A squaring arm reaches 1.8 m out in front of a sheet metal shear, and its outer end needs a leg that carries about 1.5 kN: the arm's share, a sheet's corner and somebody leaning on it. The leg stands between two plates that are welded to it, the lower one with its top 67 mm above the floor, the upper one with its underside at 795. The lower plate is levelled by four M12 nuts, 20.8 mm across their corners, at 108 x 118 mm, and these must stay free. Sixty a year, for use indoors.

The load is small: 1.5 kN on some 1500 mm² is 1 N/mm2. What counts is that the arm doesn't sway, so I want a wide section rather than a thick one. A square tube of 100 x 100 x 4 in S235 gives that, and its flat ends take welds along their sides.

It is sawn to 728 mm, the distance between the plates. Square cuts matter, because they set the plates parallel; the levelling nuts take care of the floor.

The tube's rounded corners make room for the nuts, where a sharp corner would touch. They are drawn 12 outside, which leaves about 4 mm between tube and nut, but a cold-formed tube of this wall comes with about 8, which leaves 2.4. Neither has room for a fillet of 3 mm throat, which reaches 4.2 mm out. So at the foot only the middle 70 mm of each side is welded, and the corners stay bare. Those four runs have 840 mm², on which 1.5 kN is 1.8 N/mm2. The upper plate, 104 x 165, stands out only 2 mm past two of the sides, too little for this fillet, so at the head only the other two are welded, again over 70 mm: 420 mm² and 3.6 N/mm2. Two 7 mm holes are drilled in one side, 66 apart and 28 below the top.

The model, in FreeCAD:

```python
"""Post, from the middle of its foot, which stands on the lower plate, 67 mm above the floor."""

import FreeCAD as App
import Part
from FreeCAD import Vector

X = Vector(1, 0, 0)
TABLE_Z = 820
LEDGE_T = 15
POST_W = 100
POST_WALL = 4
POST_HEAD = (104, 165, 10)
POST_HOLE_D, POST_HOLE_PITCH, POST_HOLE_DROP = 7, 66, 28
POST_PLATE = (135, 145, 12)
POST_PLATE_Z = 55


def about(size, middle=0):
    return middle - size / 2, middle + size / 2


def rounds(points, way, d, length):
    """Cylinders that start at the points and run along way."""
    return [Part.makeCylinder(d / 2, length, point, way) for point in points]


def oblong(x, y, radius, length):
    """A block on the XY plane with rounded upright edges."""
    block = Part.makeBox(x[1] - x[0], y[1] - y[0], length, Vector(x[0], y[0], 0))
    upright = [e for e in block.Edges if abs(e.Vertexes[0].Z - e.Vertexes[1].Z) > length / 2]
    return block.makeFillet(radius, upright)


POST_HEAD_Z = TABLE_Z - LEDGE_T - POST_HEAD[2]

length = POST_HEAD_Z - POST_PLATE_Z - POST_PLATE[2]
post = oblong(about(POST_W), about(POST_W), 3 * POST_WALL, length)
post = post.cut(oblong(about(POST_W - 2 * POST_WALL), about(POST_W - 2 * POST_WALL), 2 * POST_WALL, length))
holes = [Vector(-POST_W / 2, y, length - POST_HOLE_DROP) for y in about(POST_HOLE_PITCH)]
post = post.cut(rounds(holes, X, POST_HOLE_D, POST_WALL))

result = post
Part.show(result)
```
